Each folding arm of the drone is drawn tight by an adjustable link. You have the link's fixed end, which turns on a pin in the frame.

- Pin: 6 mm shoulder screw, standing upright. Use its axis as datum.
- Slot in the frame: 9 mm wide, with an end wall 10.3 mm from the pin. The eye must swing clear of it.
- Adjusting stud: M5 × 0.5, coming in square to the pin. Its tip is nominally 16.9 mm from the pin axis and its hexagon starts at 40.9 mm. Leave at least 3 mm for the tip to come closer.

Allow for a pull of 3 kN while the arm is locked. Spray and rinse water reach it daily. 12,000 a year.

A 3 kN pull in a 9 mm slot suits a plain block. I use 12 × 8 mm flat bar in 304 stainless, which needs no coating that the pin could wear off. Sawing, drilling, reaming and tapping are enough; a forging would save nothing on so small a shape.

The 8 mm thickness leaves 0.5 mm a side in the slot. Beside the pin hole, (12 − 6.05) × 8 = 47.6 mm² remains, so the stress is 63 MPa. The hole is reamed to 6.05 mm to keep play small.

Past the pin the bar ends at 7 mm. Its corners swing at 9.2 mm, inside the 10.3 mm available. The other end stands at 26 mm, which gives the stud 9.1 mm of thread. Full thread runs on for 4.9 mm beyond the stud's tip, for adjustment.

CAD program (CadQuery, mm):

```python
"""Anchor eye."""

import cadquery as cq

EYE_BAR, EYE_ENDS = (12, 8), (-26, 7)
EYE_BORE = 6.05

pitch = 0.5
tap, tap_depth = 5, 14
drill_r, drill_depth = (tap - pitch) / 2, 16.4

# Tapped hole along the bar, with its drill point
stud_hole = (
    cq.Workplane("XY", origin=(EYE_ENDS[0], 0, 0))
    .polyline([
        (0, 0),
        (0, tap / 2),
        (tap_depth, tap / 2),
        (tap_depth, drill_r),
        (drill_depth, drill_r),
        (drill_depth + 0.6 * drill_r, 0),
    ])
    .close()
    .revolve(360, (0, 0, 0), (1, 0, 0))
)

eye = (
    cq.Workplane("YZ", origin=(EYE_ENDS[0], 0, 0))
    .rect(*EYE_BAR)
    .extrude(EYE_ENDS[1] - EYE_ENDS[0])
    .faces(">Z")
    .workplane(origin=(0, 0, 0))
    .hole(EYE_BORE)
    .cut(stud_hole)
)

result = eye
```
